- Job: ties the rear post of a trailed harvester's tower to the sloping brace that anchors a lifting ram. One on each side, two a year.
- Datum: the rear post's axis and its top face. The post is 88.9 mm square.
- Brace: 88.9 mm square, falling forward at 30°. Its top edge begins 375 mm ahead of the datum and 88.9 mm above it.
- A cross beam butts against the inner side at the post, and reaches 56 mm above the datum.
- On one side only, a warning beacon, 116 mm across with an M8 stud 10 mm long, stands on top, 65 mm behind the datum.
- A 3 mm steel cap, 85.9 mm square with a 4 mm vent hole, is welded over the rear end.
- Load: the ram pulls with 38 kN, forward and up to 16° down, at a pin 463 mm ahead of the datum and 101 mm above it.
- Outdoors, in rain and mud.

The ram's pull sets the section. If the brace took nothing, the rail would be a cantilever from the post's front face, 418 mm behind the pin. The downward part gives 4.4 kN m and the forward part, 56 mm above the rail's axis, 2.1 kN m. On 88.9 mm square tube with a 7.9 mm wall that is about 113 MPa, plus 15 MPa of tension, which S355 carries easily.

The outside matches post and brace, so all faces meet flush for welding. I saw the front end at 15°, half the brace's slope, so that both tubes show the same cut face. The rail runs 112 mm behind the post's axis to carry the beacon. The thick wall takes an M8 thread directly, and the beacon needs no nut inside the tube. Both rails get this hole, so they're interchangeable; without a beacon it needs a plug. Painted after welding.

CAD program (OpenSCAD, mm):

```openscad
/*
Tower top rail.

Built along z from its rear end, with x up and the origin on its own axis: the rear post's axis crosses it at z = 112, and the post's top face lies at x = -44.45.
The TOWER sizes and BEACON_X are the machine's, in which that post stands at x = -315 and ends at z = 2286.1.
*/

$fn = 96;
eps = 0.01;

T8 = 7.94;
SQ89 = 88.9;
H89 = SQ89 / 2;  // half width
TOWER_TAIL = -427;
TOWER_KINK = 60;
TOWER_SLOPE = 30;
BEACON_X = -380;

length = TOWER_KINK - H89 * tan(TOWER_SLOPE / 2) - TOWER_TAIL;  // on the axis

module rounded_square(w, r) {
    offset(r = r) square(w - 2 * r, center = true);
}

// A sawn length of square tube along z, its far end mitred.
module bar(w, wall, length, mitre) {
    over = w;
    difference() {
        linear_extrude(length + over) rounded_square(w, 2 * wall);
        translate([0, 0, -eps])
            linear_extrude(length + over + 2 * eps) rounded_square(w - 2 * wall, wall);
        translate([0, 0, length])
            rotate([0, -mitre, 0])
                translate([-w, -w, 0]) cube(2 * w);
    }
}

difference() {
    bar(SQ89, T8, length, TOWER_SLOPE / 2);
    // beacon's bore, through the top wall
    translate([H89, 0, BEACON_X - TOWER_TAIL])
        rotate([0, 90, 0]) cylinder(d = 8, h = 20, center = true);
}
```
